The housing of a standard 120 x 25 mm cooling fan, with 4.4 mm holes on a 105 mm square, guides the air and carries the motor; 200,000 are needed a year, in a UL 94 V-0 material. With z = 0 at the outlet face on the fan's axis, it surrounds an impeller 114.6 mm across with a 42 mm hub (z = 6 to 23.5), and holds an 8.03 mm bearing sleeve (z = 6 to 17), a stator with an 11.2 mm bore and a 1.6 mm keyway 15° off a pole (z = 9.5 to 14.5), and a 37 mm circuit board with a 12.6 mm bore (underside at z = 3). A rubber plug, 10.4 mm across its sealing bead, closes the bearing from behind, a 6 mm oil-throwing ring spins at z = 17 to 17.5, four 0.9 mm wires leave at a corner, 1 mm corner pads sit half sunk in both faces, and two wire clips pull on the front holes with 6.5 N each.

Glass-filled V-0 PBT is stiff, stands the motor's warmth and can be moulded in one piece, bearing tube included. Two square flanges join a 2 mm barrel, whose bore leaves about 1 mm round the blades.

Four curved struts at the outlet hold the motor seat. One is 7 mm wide instead of 4, for a 4.2 mm cable channel with two tabs that kink and grip the wires.

Six crush ribs on the 11 mm tube centre the stator with 0.05 mm of squeeze, and the key sets its angle. The sleeve enters from behind against four stops, and the tube's edge is staked hot into a lip behind it. A gutter in front catches the oil that the ring throws. The tube's foot is thicker, 11.5 mm, because plastic reaches the sleeve's seat through it.

The model, in CadQuery:

```python
"""Fan frame. The sleeve's lead-in is staked hot into a lip behind it."""

from math import cos, degrees, radians, sin, tan
import cadquery as cq

DRAFT, FINE_DRAFT = 1, 0.6
CRUSH_D = 1  # round crush ribs
FAN, FAN_T, FAN_CORNER, HOLE_PITCH, HOLE_D, HOLE_MOUTH = 120, 25, 7, 105, 4.4, 6.5
BORE_R, THROAT_Z, MOUTH_R, MOUTH_W = 58.4, 16, 67, 117.8
OUTLET_R, OUTLET_H = 63.5, 8
WALL, FLANGE_T = 2, 3.5
NOTCH_W, NOTCH_H = 32, 5
PAD_SUNK = 0.5
PAD_W = 118
PAD_R = 69
PAD_TIP = 1.8
PAD_PLAY = 0.15
STRUT = ((17, 42), (41, -2), (65, -32))  # radius and angle of three points on the cable's strut
STRUT_W, STRUT_H, CABLE_STRUT_W = 4, 3.5, 7
SEAT_R, SEAT_H = 21, 4.5
CHANNEL_W, CHANNEL_H, WINDOW, EXIT = 4.2, 1.2, (5, 6.4), (8, 5)
SLIT = (1.6, 9)  # lets the soldered cable into the window from the seat's rim
CHANNEL_STEPS, TAB_STEPS, TAB_L, TAB_T, TAB_GAP, TAB_WINDOW = 18, (6, 12), 2.5, 0.8, 1.4, 6  # two tabs kink the cable into windows and grip it
TUBE_D, TUBE_H, SHOULDER_D, TUBE_RIBS, RIB_LEAD, CORE_TIGHT = 11, 19.2, 15, 6, 1.5, 0.05  # crush ribs centre the stator
KEY_D, KEY_ANGLE = 1.4, 15  # off the pole's axis, so that a lamination fits one way up only
ROOT_D, ROOT_ROUND = 11.5, 0.5  # the tube's foot is thicker than the sleeve's seat, which is packed through it
POCKET_D, POCKET_H, POCKET_LEAD = 10, 2, 0.3
HUB_WALL = 1.6
SLEEVE_D = 8
SLEEVE_BORE = 3
SLEEVE_Z = 6
SLEEVE_L = 11
SLEEVE_LAND = 0.2
SLEEVE_CHAMFER = (0.25, 0.2)
LIP_D, LIP_H, STAKE_D = 6.8, 0.7, 8.4
GUTTER_H, GUTTER_MOUTH, STOPS, STOP_W = 1.2, 6.6, 4, 1.2
SHEETS = 10
SHEET_T = 0.5
CORE_Z = 9.5
CORE_H, CORE_PLAY = SHEETS * SHEET_T, 0.2
BOARD_Z = 3
LEAD_AT = (9.5, 11.5)


def polar(r, angle):
    return r * cos(radians(angle)), r * sin(radians(angle))


def lean(height, angle=DRAFT):
    return height * tan(radians(angle))


def outline(corners):
    """A sketch from (x, y, corner radius)."""
    sketch = cq.Sketch().polygon([c[:2] for c in (*corners, corners[0])])
    for x, y, radius in corners:
        if radius:
            corner = cq.selectors.NearestToPointSelector((x, y, 0))
            sketch = sketch.reset().vertices(corner).fillet(radius)
    return sketch.reset()


def turned(*profile):
    """A solid of revolution about z from (radius, z, corner radius)."""
    sketch = outline([(*p, 0)[:3] for p in profile])
    return cq.Workplane("XZ").placeSketch(sketch).revolve(360, (0, 0, 0), (0, 1, 0))


def rounded(width, height, radius):
    return cq.Sketch().rect(width, height).vertices().fillet(radius).reset()


KEY_AT = polar(TUBE_D / 2 - 0.1, KEY_ANGLE)


def pad_outline(play=0):
    return (
        rounded(PAD_W + 2 * play, PAD_W + 2 * play, FAN_CORNER - (FAN - PAD_W) / 2 + play)
        .circle(PAD_R - play, mode="s")
        .push([(FAN / 2, FAN / 2)])
        .rect(FAN, FAN, mode="i")
        .reset()
        .vertices("<X or <Y")
        .fillet(PAD_TIP + play)
        .reset()
    )


def pad_recesses():
    """Shallow recesses for the pads at all four corners."""
    return (
        cq.Workplane()
        .placeSketch(pad_outline(PAD_PLAY))
        .extrude(PAD_SUNK)
        .mirror("YZ", union=True)
        .mirror("XZ", union=True)
    )


def strut_arc():
    return cq.Edge.makeThreePointArc(*(cq.Vector(*polar(*p)) for p in STRUT))


def arc_slot(arc, width):
    """The closed outline of a round-ended slot along an arc."""
    centre = arc.arcCenter()

    def beside(t, side):
        at = arc.positionAt(t)
        return at + (at - centre).normalized() * (side * width / 2)

    first = arc.positionAt(0) - arc.tangentAt(0) * (width / 2)
    last = arc.positionAt(1) + arc.tangentAt(1) * (width / 2)
    start = beside(0, 1)
    return (
        cq.Workplane()
        .moveTo(start.x, start.y)
        .threePointArc(beside(0.5, 1), beside(1, 1))
        .threePointArc(last, beside(1, -1))
        .threePointArc(beside(0.5, -1), beside(0, -1))
        .threePointArc(first, start)
        .close()
    )


def strut(width, height, taper):
    """A drafted bar along the strut's arc, with half a cone at each end."""
    arc = strut_arc()
    r = arc.radius()
    foot, top = width / 2, width / 2 - lean(height, taper)
    half = [(0, 0), (foot, 0), (top, height), (0, height)]

    def section(t):
        along = arc.tangentAt(t)
        return cq.Workplane(cq.Plane(arc.positionAt(t), cq.Vector(0, 0, 1).cross(along), along))

    bar = (
        section(0)
        .polyline([(-foot, 0), (foot, 0), (top, height), (-top, height)])
        .close()
        .revolve(degrees(arc.Length() / r), (-r, 0, 0), (-r, -1, 0))
    )
    first = section(0).polyline(half).close().revolve(180, (0, 0, 0), (0, 1, 0))
    last = section(1).polyline(half).close().revolve(180, (0, 0, 0), (0, -1, 0))
    return bar.union(first).union(last)


def struts(height, taper, wider=0):
    part = strut(wider + CABLE_STRUT_W, height, taper)
    plain = strut(wider + STRUT_W, height, taper)
    for k in range(1, 4):
        part = part.union(plain.rotate((0, 0, 0), (0, 0, 1), 90 * k))
    return part


def at_tabs(length, height, gap=0):
    """Patches of the cable's channel at both tabs; the gap beside them changes sides."""
    arc = strut_arc()
    spots = []
    for step, side in zip(TAB_STEPS, (1, -1)):
        t = step / CHANNEL_STEPS
        plane = cq.Plane(arc.positionAt(t), arc.tangentAt(t), (0, 0, 1))
        spots.append(cq.Location(plane) * cq.Location((0, side * gap, 0)))
    patches = cq.Workplane().pushPoints(spots).rect(length, CHANNEL_W + (0 if gap else 1)).extrude(height)
    return arc_slot(arc, CHANNEL_W).extrude(height).intersect(patches)


def tab_windows():
    return at_tabs(TAB_WINDOW, STRUT_H).translate((0, 0, TAB_T))


def frame_shell():
    """The frame's outside: a barrel, flared at both ends, between two square flanges."""
    barrel, far = BORE_R + WALL, 90
    rise = lean(far - barrel, 1.5 * DRAFT)
    return (
        cq.Workplane()
        .box(FAN, FAN, FAN_T, centered=(True, True, False))
        .edges("|Z").fillet(FAN_CORNER)
        .faces("|Z").edges().chamfer(0.3)
        .cut(turned((far, FLANGE_T + 0.7 - rise), (OUTLET_R, FLANGE_T + 0.7, 1), (barrel, OUTLET_H + 1, 4), (barrel, THROAT_Z - 1, 4),
                    (barrel + FAN_T - FLANGE_T - THROAT_Z + 1, FAN_T - FLANGE_T, 1), (far, FAN_T - FLANGE_T + rise)))
    )


def bearing_well():
    """Open to the back: the plug's pocket, a lead-in, the sleeve's seat, and past its four stops an oil gutter under the tube's lip."""
    pocket, r, mouth, top = POCKET_D / 2, SLEEVE_D / 2, GUTTER_MOUTH / 2, SLEEVE_Z + SLEEVE_L
    well = turned((0, 0), (pocket + POCKET_LEAD, 0), (pocket, 2 * POCKET_LEAD), (pocket - lean(POCKET_H, FINE_DRAFT), POCKET_H, ROOT_ROUND), (STAKE_D / 2, POCKET_H), (r, SLEEVE_Z), (r, top),
                  (r - lean(GUTTER_H, 3), top + GUTTER_H), (mouth, top + GUTTER_H), (mouth - lean(TUBE_H - top), TUBE_H), (0, TUBE_H))
    stops = (
        cq.Workplane(origin=(0, 0, top - SLEEVE_CHAMFER[1]))
        .polarArray(r - SLEEVE_LAND - 0.1, 0, 360, STOPS)
        .box(r, STOP_W, 2 * GUTTER_H, centered=(False, True, False))
    )
    return well.cut(stops).union(sleeve_body(SLEEVE_D).translate((0, 0, SLEEVE_Z)))


def frame_back():
    """All that is sunk into the frame from behind."""
    lead_x, lead_y = LEAD_AT
    exit_at = strut_arc().positionAt(1) + cq.Vector(3, -0.5, 0)
    return (
        cq.Workplane()
        .rect(MOUTH_W, MOUTH_W)
        .extrude(FAN_T, taper=DRAFT)
        .intersect(turned((BORE_R - 0.6, 0), (OUTLET_R, 0), (BORE_R - 0.3, OUTLET_H), (BORE_R - 0.4, OUTLET_H)))
        .cut(struts(OUTLET_H + 1, -DRAFT, 0.4))
        .union(arc_slot(strut_arc(), CHANNEL_W).extrude(CHANNEL_H))
        .cut(at_tabs(TAB_L, TAB_T, TAB_GAP))
        .cut(tab_windows())
        .union(cq.Workplane(origin=(lead_x + 0.5, lead_y, 0)).placeSketch(rounded(*WINDOW, 1.5)).extrude(WALL))
        .union(cq.Workplane(origin=(lead_x - SLIT[0] / 2, lead_y + SLIT[1] / 2, 0)).rect(*SLIT).extrude(SEAT_H, taper=3 * DRAFT))
        .union(cq.Workplane(origin=exit_at.toTuple()).placeSketch(rounded(*EXIT, 1.5)).extrude(FLANGE_T + 1, taper=FINE_DRAFT))
        .union(cq.Workplane().rarray(HOLE_PITCH, HOLE_PITCH, 2, 2).circle(HOLE_D / 2).extrude(FLANGE_T + 1, taper=FINE_DRAFT))
        .union(pad_recesses())
        .union(cq.Workplane().polarArray(FAN / 2 - 1, 0, 360, 4).rect(6.5, NOTCH_W).extrude(NOTCH_H, taper=DRAFT))
        .union(bearing_well())
    )


def moulded_frame():
    crush, core_top = CRUSH_D / 2, CORE_Z + CORE_H
    mouth = cq.Sketch().circle(MOUTH_R).rect(MOUTH_W, MOUTH_W, mode="i").vertices().fillet(25).reset()
    inlet = (
        cq.Workplane(origin=(0, 0, FAN_T))
        .placeSketch(mouth)
        .extrude(-FAN_T, taper=FINE_DRAFT)
        .intersect(turned((0, 0), (BORE_R - lean(THROAT_Z, FINE_DRAFT), 0), (BORE_R, THROAT_Z, 5), (MOUTH_R + 0.5, FAN_T), (0, FAN_T)))
    )
    rib = turned((0, 0), (crush + lean(CORE_Z), 0), (crush, CORE_Z), (crush, core_top), (crush / 3, core_top + RIB_LEAD), (0, core_top + RIB_LEAD)).val()
    ribs = (
        cq.Workplane()
        .polarArray((TUBE_D + CORE_PLAY + CORE_TIGHT - CRUSH_D) / 2, KEY_ANGLE + 180 / TUBE_RIBS, 360, TUBE_RIBS)
        .eachpoint(lambda loc: rib.moved(loc))
    )
    part = (
        frame_shell()
        .cut(inlet)
        .union(struts(STRUT_H, 8))
        .union(cq.Workplane().circle(SEAT_R).extrude(SEAT_H, taper=DRAFT))
        .cut(turned((0, BOARD_Z), (SHOULDER_D / 2, BOARD_Z), (SHOULDER_D / 2, WALL, 0.6), (SEAT_R - HUB_WALL, WALL, 0.6), (SEAT_R - HUB_WALL, SEAT_H), (0, SEAT_H)))
        .union(turned((0, 0), (SHOULDER_D / 2, 0), (SHOULDER_D / 2, BOARD_Z), (ROOT_D / 2, BOARD_Z, ROOT_ROUND),
                      (TUBE_D / 2 + lean(CORE_Z - SLEEVE_Z, FINE_DRAFT), SLEEVE_Z), (TUBE_D / 2 - lean(TUBE_H - CORE_Z, FINE_DRAFT), TUBE_H), (0, TUBE_H)))
        .union(cq.Workplane(origin=(*KEY_AT, 0)).circle(KEY_D / 2 + lean(CORE_Z, FINE_DRAFT)).extrude(core_top, taper=FINE_DRAFT))
        .union(ribs)
        .cut(pad_recesses().translate((0, 0, FAN_T - PAD_SUNK)))
    )
    return (
        part.copyWorkplane(cq.Workplane(origin=(0, 0, FAN_T - PAD_SUNK)))
        .rarray(HOLE_PITCH, HOLE_PITCH, 2, 2)
        .cskHole(HOLE_D, HOLE_MOUTH, 90, FAN_T / 2)
        .cut(frame_back())
        .cut(tab_windows())
    )


def sleeve_body(d):
    land, (wide, high) = SLEEVE_D / 2 - SLEEVE_LAND, SLEEVE_CHAMFER
    end = [(SLEEVE_BORE / 2, 0), (land - wide, 0), (land, high), (d / 2, high)]
    return turned(*end, *((r, SLEEVE_L - z) for r, z in reversed(end)))


low = SLEEVE_Z + SLEEVE_CHAMFER[1] - LIP_H
result = (
    moulded_frame()
    .union(cq.Workplane(origin=(0, 0, low)).circle(STAKE_D / 2).circle(LIP_D / 2).extrude(LIP_H))
    .cut(cq.Workplane().circle(STAKE_D / 2).extrude(low))
    .cut(sleeve_body(SLEEVE_D).translate((0, 0, SLEEVE_Z)))
)
```
